The lower end of a paint pump: it closes the cylinder, holds the inlet valve and takes the suction elbow. Heights are from the cylinder's lower face, up positive.

- Cylinder, 303 stainless steel: 34.2 mm smooth bore at 1.5 to 4 mm, then an M33 x 1.5 internal thread to 14 mm.
- A guide sleeve, 24.9 mm outside, hangs inside from a 31 mm flange whose underside must lie at 14 mm. It reaches 30 mm down.
- Below it, in order: a ball cage, 24.9 mm outside and 20 mm long, its lowest 2.2 mm tapering to 22.6 mm; a valve seat, 20 x 4 mm with a 9.5 mm hole, in an O-ring 19.5 x 2.
- Joint to the cylinder: O-ring 29.5 x 2.5.
- Elbow: G 1/2 thread, 9 mm long, with a flat washer 21 x 28 mm.
- Pressure pulses to 22.7 MPa, 344 a minute. Water-based paint.
- Unscrewed for cleaning. 4,000 a year.

Pulsing pressure and wet paint call for stainless steel; 303 also machines well. The cylinder is 303 too, and the pair can gall, so the M33 thread must be greased each time it is screwed in. The piece is turned and bored from both ends, then passivated.

Its 40 mm body tightens metal to metal on the cylinder's face, so the O-ring has no gap to be squeezed into. The ring lies in a 30.4 mm groove under the M33 thread and is pressed from 2.5 to 1.9 mm.

That groove is the thinnest wall, 2.7 mm over the 25 mm bore: 1.73 x 22.7 x 15.2²/(15.2² - 12.5²) = 121 MPa, half of yield before tightening load.

Sleeve, cage and seat stack to a floor at -40 mm. The seat's O-ring sits in a 23.2 mm bore, and a taper from 25 mm leads it in. An 11 mm hole joins the floor to the G 1/2 thread.

Flats 36 mm across and 22 mm long take a spanner for cleaning.

The part in FreeCAD (millimetres):

```python
"""Inlet housing. The cylinder's lower face is at z = 158."""

import FreeCAD as App
import Part
from FreeCAD import Vector

HALF_PIPE = (20.96, 1.814)  # G 1/2
INLET_SEAT = 122
INLET_HOUSING = [(HALF_PIPE[0], 100), (38, 100), (40, 101), (40, 158), (30.4, 158), (30.4, 161.4), (33, 161.4), (33, 171), (31, 172),
                 (25, 172), (25, 124), (23.2, 121.8), (23.2, 119.2), (20.1, 119.2), (20.1, INLET_SEAT - 4), (11, INLET_SEAT - 4), (11, 113),
                 (19.15, 113), (19.15, 110), (HALF_PIPE[0], 110)]
INLET_FLATS = (36, 126, 148)


def spun(profile):
    """A round body from (diameter, z) corners."""
    points = [Vector(d / 2, 0, z) for d, z in profile]
    face = Part.Face(Part.makePolygon(points + [points[0]]))
    return face.revolve(Vector(0, 0, 0), Vector(0, 0, 1), 360)


def flats(across, z0, z1):
    """Two spanner flats, square to x."""
    x = across / 2 + 10
    return [Part.makeBox(20, 60, z1 - z0, Vector(cx - 10, -30, z0)) for cx in (x, -x)]


housing = spun(INLET_HOUSING).cut(flats(*INLET_FLATS))

result = housing
Part.show(result)
```
